Fixed to a 22.2 mm handlebar, this backbone of a twist throttle works with a separate clamp half, 5 mm below the bar's axis, that two M5 screws (3 kN each, x = ±26.5, Z = -4.6, heads 11 above the axis) draw up. In mm, Z outboard, it fills a housing's mouth (59.6 circle, lobe to x = -48.3; rim at Z = 0.4, but above the bar a hood to Z = -6.5 between x = ±21) up to a ledge at Z = 2.4, with 3 mm countersunk screws at (11.8, 20.4), (16.6, -16.6) and (-36, 9); takes, at Z = 2.4, the end thrust of a throttle tube's 31 hub, which turns on the bar and not in the plate; stops a 108° sector (radius 25.5, Z = 7.6 to 10.8, centred on -x at half travel) after 70°, under 10 N m; and holds a 1.5 spring leg, bent round a point at 81° and radius 21.2, Z = 17.2. It also carries a 12 × 24 circuit board at x = -24.4, parts up to Z = 5.7, to be potted, and a lead's boot with a 7.9 neck at x = -41.5; 40,000 a year, outdoors.

A clamp under 6 kN for years would relax in plastic, so the piece is die cast in aluminium A380 and powder coated. One casting then also carries the hand's torque from the stops into the bar.

The plate is 2.4 mm thick, and 1.3 mm under the board. Its cored saddle reaches Z = -9. The bar's seat is cast with stock and milled to 22.2 mm, because casting draft would leave it tapered. A 0.5 mm relief at the crown puts the load on the flanks. The ears end 3 mm below the axis, 2 mm from the clamp half.

The stop faces stand 178° apart, which leaves the sector 70°. The shorter stop sees 420 N × 6.8 mm / 33 mm³ = 87 MPa. The spring's post stands in its arc, and webs tie the post and the other stop to the hub's socket.

The board rests on three posts in a pocket whose brim, at Z = 7, holds the resin. The wall beside each clamp screw is only 1.4 mm.

The model, in FreeCAD:

```python
"""Closing plate."""

import math

import FreeCAD as App
import Part
from FreeCAD import Vector

BAR_D = 22.2  # the standard 7/8 inch handlebar
TRAVEL = 70
DRUM_R = 32
LOBE = [(-15, 24), (-34.5, 18.5), (-50.5, 6)]  # its lower half mirrors this
RIM = 2.2
PILLAR_R = 23.5
PILLAR_ANGLES = (60, -45)
LOBE_PILLAR = (-36, 9)
SCREW_X, SCREW_Z = 26.5, -4.6
EAR_R, EAR_TOP = 4.4, 11
EAR_FOOT, EAR_ROOT, COVE_R, COVE_X = -3, 4, 4, 22  # the ears reach below the bar's axis, and blend into the saddle
SCREW_HOLE = (5.4, 6.1)
PLATE_T, PLATE_PLAY, BAR_HOLE, SADDLE_L = 2.4, 0.3, BAR_D + 0.8, 9
SADDLE_CORES, CORE_W = [((3.2, 17.2), (3.6, 21.5)), ((17.6, 2), (13.4, 10.4))], 3.2  # the ends of cored slots
RELIEF_R, RELIEF = 7, 0.5  # in the crown of both seats, so that the bar bears on their flanks
STOP_R, STOP_T, SHUT_ARC, OPEN_ARC = 25.5, 3.5, 18, 30
DRAIN = (-40, -8)
DRAIN_D = 2.5
PLATE_SCREW_D = 3
PLATE_SCREW_HEAD = 5.6
PLATE_SCREW_SUNK = 0.2
HUB_D = 31
RUN_PLAY = 1
FLANGE_Z = 7.6
FLANGE_T = 3.2
SECTOR_ARC = 108
WIRE_D = 1.5
COIL_R = 18
COIL_ANGLE = 1098
LEG_BEND = 3.2
LUG_ANGLE = 134
POST_Z = 18.6
BOARD_X, BOARD_Z, BOARD_W, BOARD_L, BOARD_T, BOARD_CORNER = -24.4, 3.1, 12, 24, 0.8, 1
BOARD_HOLES = [(-2.8, 9.2), (0, -9.2)]
BOARD_PIN_D = 1.7
BOARD_REST = (3, 9.2)
POCKET_FLOOR = 1.3
POCKET_Z = 7
POCKET_PLAY = 0.4
POCKET_WALL = 1.5
POUR_GAP = 0.8
BOOT_X = -41.5
BOOT_HOLE = 7.6
FLANGE_BACK = FLANGE_Z + FLANGE_T
PLATE_SCREWS = [
    *((PILLAR_R * math.cos(math.radians(a)), PILLAR_R * math.sin(math.radians(a))) for a in PILLAR_ANGLES),
    LOBE_PILLAR,
]
FIXED_LEG = LUG_ANGLE - TRAVEL / 2 - COIL_ANGLE

ORIGIN, X_AXIS, Z_AXIS = Vector(0, 0, 0), Vector(1, 0, 0), Vector(0, 0, 1)


def lean(length, angle):
    return length * math.tan(math.radians(angle))


def cone(radius, height, angle, at=(0, 0, 0)):
    """A round boss or core that narrows by the angle; with a negative height it hangs down."""
    end = radius - lean(abs(height), angle)
    way = Vector(0, 0, 1 if height > 0 else -1)
    return Part.makeCone(radius, end, abs(height), Vector(*at), way)


def polygon(points):
    return Part.makePolygon([*points, points[0]])


def rectangle(width, length):
    x, y = width / 2, length / 2
    return polygon([Vector(-x, -y, 0), Vector(x, -y, 0), Vector(x, y, 0), Vector(-x, y, 0)])


def prism(points, way):
    return Part.Face(polygon(points)).extrude(way)


def drafted(outline, grow, height, angle):
    """A prism on the outline grown sideways, with round corners, that narrows by the angle."""
    foot = outline.makeOffset2D(grow)
    top = outline.makeOffset2D(grow - lean(height, angle)).translated(Vector(0, 0, height))
    return Part.makeLoft([foot, top], True, True)


def edges_in(shape, low, high):
    """The edges that lie wholly in a box."""
    box = App.BoundBox(*low, *high)
    return [edge for edge in shape.Edges if box.isInside(edge.BoundBox)]


def lug(height, angle):
    """What stands in the knee of a spring's leg and takes its push."""
    core = rectangle(3.8 - 2 * 1.2, 2 * LEG_BEND - WIRE_D - 2 * 1.2)
    return drafted(core, 1.2 + lean(height, angle), height, angle)


def plate_blank(inset):
    """The casing's outline up to the ledge that the plate sits on."""
    points = [(DRUM_R / 2, 0), *LOBE, *((x, -y) for x, y in reversed(LOBE))]
    lobe = drafted(polygon([Vector(x, y, 0) for x, y in points]), -inset, PLATE_T, 1)
    disc = cone(DRUM_R - inset, PLATE_T, 1).rotated(ORIGIN, Z_AXIS, 180)  # its seam lies in the lobe
    return disc.fuse(lobe).removeSplitter()


def pocket_block(grow, height, angle):
    core = rectangle(BOARD_W - 2 * BOARD_CORNER, BOARD_L + 2 * (POUR_GAP - BOARD_CORNER))
    return drafted(core, BOARD_CORNER + grow, height, angle)


def pocket():
    # The room for board and resin, with three posts whose two pins take the board one way only
    step, pin = BOARD_Z - POCKET_FLOOR, BOARD_PIN_D / 2
    depth = POCKET_Z - POCKET_FLOOR
    room = pocket_block(POCKET_PLAY - lean(step, 3), depth, -3)
    floor = min(room.Faces, key=lambda face: face.CenterOfMass.z)
    room = room.makeFillet(0.6, floor.Edges).translated(Vector(BOARD_X, 0, POCKET_FLOOR))
    for x, y in [*BOARD_HOLES, BOARD_REST]:
        room = room.cut(Part.makeCone(1.7, 1.6, step, Vector(BOARD_X + x, y, POCKET_FLOOR)))
    for x, y in BOARD_HOLES:
        peg = Part.makeCone(pin, pin - 0.1, step + BOARD_T + 0.4, Vector(BOARD_X + x, y, POCKET_FLOOR))
        room = room.cut(peg)
    return room


def stop_outline(arc, grow):
    inner, outer = STOP_R - STOP_T - grow, STOP_R + grow

    def corner(radius, end):
        angle = math.radians(arc / 2) + math.asin(grow / radius)
        return Vector(radius * math.cos(angle), end * radius * math.sin(angle), 0)

    return Part.Wire([
        Part.LineSegment(corner(inner, -1), corner(outer, -1)).toShape(),
        Part.Arc(corner(outer, -1), Vector(outer, 0, 0), corner(outer, 1)).toShape(),
        Part.LineSegment(corner(outer, 1), corner(inner, 1)).toShape(),
        Part.Arc(corner(inner, 1), Vector(inner, 0, 0), corner(inner, -1)).toShape(),
    ])


def stop(side, arc):
    # The wall that the tube's sector meets when shut (side -1) or open (1)
    height, rounding = FLANGE_BACK - PLATE_T, 0.7
    core = stop_outline(arc, lean(FLANGE_Z - PLATE_T, 1.5) - rounding)
    wall = drafted(core, rounding, height, 1.5).translated(Vector(0, 0, PLATE_T))
    return wall.rotated(ORIGIN, Z_AXIS, 180 + side * (SECTOR_ARC + TRAVEL + arc) / 2)


def ear_room():
    """The room over both ears: flat seats for the screws' heads, blended into the saddle's flanks."""
    root, far = SCREW_X - EAR_R - EAR_ROOT, 2 * DRUM_R
    room = prism(
        [
            Vector(root, EAR_TOP, 0),
            Vector(far, EAR_TOP, 0),
            Vector(far, far, 0),
            Vector(root - lean(far, 1), far, 0),
        ],
        Vector(0, 0, -SADDLE_L - 1),
    )
    middle = Vector(root, EAR_TOP, -(SADDLE_L + 1) / 2)
    corner = min(room.Edges, key=lambda edge: edge.CenterOfMass.distanceToPoint(middle))
    room = room.makeFillet(EAR_ROOT, [corner])
    return [room, room.mirror(ORIGIN, X_AXIS)]


def slot_outline(start, end, radius):
    along = (end - start).normalize() * radius
    across = Vector(-along.y, along.x, 0)
    return Part.Wire([
        Part.LineSegment(start - across, end - across).toShape(),
        Part.Arc(end - across, end + along, end + across).toShape(),
        Part.LineSegment(end + across, start + across).toShape(),
        Part.Arc(start + across, start - along, start - across).toShape(),
    ])


def saddle():
    # A cored bridge over the bar, with a well on each side, one of them for a plate screw
    tip, top = SCREW_X + EAR_R + 0.3, EAR_TOP + 1
    ears = prism(
        [
            Vector(-DRUM_R, EAR_FOOT, 0),
            Vector(-DRUM_R, top, 0),
            Vector(-DRUM_R, top, -SADDLE_L),
            Vector(-DRUM_R, EAR_FOOT + lean(SADDLE_L, 1.5), -SADDLE_L),
        ],
        Vector(2 * DRUM_R, 0, 0),
    )
    plan = prism(
        [
            Vector(-tip, -DRUM_R, 0),
            Vector(0.6 - tip, -DRUM_R, -SADDLE_L),
            Vector(tip - 0.6, -DRUM_R, -SADDLE_L),
            Vector(tip, -DRUM_R, 0),
        ],
        Vector(0, 2 * DRUM_R, 0),
    )
    tips = [
        edge
        for edge in plan.Edges
        if abs(edge.CenterOfMass.y) < 0.01 and edge.CenterOfMass.z < 0.01 - SADDLE_L
    ]
    plan = plan.makeFillet(EAR_R, tips)
    lower_half = Part.makeBox(2 * DRUM_R, 2 * DRUM_R, 3 * SADDLE_L, Vector(-DRUM_R, -2 * DRUM_R, -1.5 * SADDLE_L))
    bridge = (
        cone(DRUM_R - RIM - PLATE_PLAY, -SADDLE_L, 1.5)
        .cut(lower_half)
        .fuse(ears)
        .removeSplitter()
        .common(plan)
        .cut(ear_room())
    )

    # a cove under its feet
    turn = 2 * math.atan2(COVE_R, COVE_R + lean(COVE_R, 1.5))

    def on_cove(angle):
        return Vector(-COVE_X, EAR_FOOT - COVE_R + COVE_R * math.sin(angle), COVE_R * (math.cos(angle) - 1))

    flanks = Part.makePolygon([
        on_cove(turn),
        Vector(-COVE_X, EAR_FOOT + lean(COVE_R, 1.5), -COVE_R),
        Vector(-COVE_X, 0, -COVE_R),
        Vector(-COVE_X, 0, 0),
        on_cove(0),
    ])
    hollow = Part.Arc(on_cove(0), on_cove(turn / 2), on_cove(turn)).toShape()
    cove = Part.Face(Part.Wire([hollow, *flanks.Edges])).extrude(Vector(2 * COVE_X, 0, 0))
    bridge = bridge.fuse(cove).removeSplitter()

    # below the seat it is as wide as the plate's hole, so that the bar slides in
    upper = polygon([Vector(20, -14, 0), Vector(8.9, 5.8, 0), Vector(-8.9, 5.8, 0), Vector(-20, -14, 0)])
    lower = upper.makeOffset2D(lean(SADDLE_L, 1.5), 2).translated(Vector(0, 0, -SADDLE_L))
    bore = cone(BAR_HOLE / 2, -SADDLE_L, -1.5).rotated(ORIGIN, Z_AXIS, 90)  # its seam lies between the feet
    mouth = Part.makeLoft([lower, upper], True, True).common(bore)
    relief = cone(RELIEF_R, -SADDLE_L, -1.5, (0, BAR_D / 2 + RELIEF - RELIEF_R, 0))
    bridge = bridge.cut(mouth).cut(relief)

    # its back leans in under the hood
    back = (
        Part.makeBox(3 * SCREW_X, 2 * DRUM_R, SADDLE_L, Vector(-1.5 * SCREW_X, -DRUM_R, -SADDLE_L))
        .rotated(ORIGIN, X_AXIS, 10)
        .translated(Vector(0, top + 3, -SADDLE_L))
    )
    bridge = bridge.cut(back)

    width = CORE_W + 2 * lean(SADDLE_L, 2.5)
    for (x1, y1), (x2, y2) in SADDLE_CORES:
        start, end = Vector(x1, y1, 0), Vector(x2, y2, 0)
        lower = slot_outline(start, end, width / 2).translated(Vector(0, 0, -SADDLE_L))
        core = Part.makeLoft([lower, slot_outline(start, end, CORE_W / 2)], True, True)
        roof = max(core.Faces, key=lambda face: face.CenterOfMass.z)
        core = core.makeFillet(1, roof.Edges)
        bridge = bridge.cut(core).cut(core.mirror(ORIGIN, X_AXIS))

    x, y = PLATE_SCREWS[0]
    for well_x in (x, -x):
        bridge = bridge.cut(cone(PLATE_SCREW_HEAD / 2 + PLATE_SCREW_SUNK, -SADDLE_L, -2, (well_x, y, 0)))
    return bridge


def ear_core(x):
    return Part.makeCone(
        SCREW_HOLE[0] / 2,
        SCREW_HOLE[1] / 2,
        EAR_TOP - EAR_FOOT + 2,
        Vector(x, EAR_FOOT - 1, SCREW_Z),
        Vector(0, 1, 0),
    )


def plate_casting():
    # It shuts the housing, and has the board's pocket, a socket for the tube's hub, both stops, the spring's post and a drain
    inside, rise = (0, 0, PLATE_T), POCKET_Z - PLATE_T
    casing = pocket_block(POCKET_PLAY + POCKET_WALL, rise, 1.5).translated(Vector(BOARD_X, 0, PLATE_T))
    socket = cone(HUB_D / 2 + 2.2, rise, 1.5, inside).rotated(ORIGIN, Z_AXIS, 180)  # its seam lies in the casing
    plate = plate_blank(RIM + PLATE_PLAY).fuse(casing).removeSplitter().fuse(socket).removeSplitter()
    # the corners between pocket and socket, then the foot of both
    plate = plate.makeFillet(1.5, edges_in(plate, (-18, -8, PLATE_T - 1), (-15, 8, POCKET_Z + 1)))
    plate = plate.makeFillet(0.6, edges_in(plate, (-34, -19, 2), (19, 19, 3)))

    plate = plate.fuse(stop(-1, SHUT_ARC)).fuse(stop(1, OPEN_ARC)).removeSplitter()
    plate = plate.makeFillet(1.5, edges_in(plate, (-2, -27, 2), (14, 27, 3)))

    post = (
        lug(POST_Z - PLATE_T, 1.2)
        .translated(Vector(COIL_R + 1.6 + 3.8 / 2, 0, PLATE_T))
        .rotated(ORIGIN, Z_AXIS, FIXED_LEG)
    )
    plate = plate.fuse(post)
    for angle, y in ((FIXED_LEG, 0), (180 + (SECTOR_ARC + TRAVEL) / 2, 1.6)):  # webs tie both to the socket
        height = rise - 0.5
        draft = lean(height, 3)
        top = rectangle(7 - 2 * draft, 4.4 - 2 * draft).translated(Vector(0, 0, height))
        web = (
            Part.makeLoft([rectangle(7, 4.4), top], True, True)
            .translated(Vector(HUB_D / 2 + 1 + 7 / 2, y, PLATE_T))
            .rotated(ORIGIN, Z_AXIS, angle)
        )
        plate = plate.fuse(web)
    plate = plate.removeSplitter()

    plate = (
        plate.cut(cone((HUB_D + RUN_PLAY) / 2, rise, -3, inside))
        .cut(pocket())
        .cut(cone(BAR_HOLE / 2, PLATE_T, -2))
        .cut(cone(BOOT_HOLE / 2, PLATE_T, -2, (BOOT_X, 0, 0)))
        .cut(cone(DRAIN_D / 2, PLATE_T, -2, (*DRAIN, 0)))
    )
    for x, y in PLATE_SCREWS:
        plate = plate.cut(Part.makeCylinder((PLATE_SCREW_D + 0.4) / 2, PLATE_T, Vector(x, y, 0)))
        plate = plate.cut(cone(PLATE_SCREW_HEAD / 2 + PLATE_SCREW_SUNK, PLATE_T, 45, (x, y, 0)))

    plate = plate.fuse(saddle()).removeSplitter()
    for x in (-SCREW_X, SCREW_X):
        plate = plate.cut(ear_core(x))
    flat = DRUM_R - RIM - PLATE_PLAY - 0.15  # a flat for the gate
    return plate.cut(Part.makeBox(4 * DRUM_R, 10, 4 * POST_Z, Vector(-2 * DRUM_R, flat, -2 * POST_Z)))


plate = plate_casting()
plate = plate.cut(Part.makeCylinder(BAR_D / 2, 2 * SADDLE_L + 2, Vector(0, 0, -SADDLE_L - 1)))  # seat for the 22.2 handlebar

result = plate.removeSplitter()
Part.show(result)
```
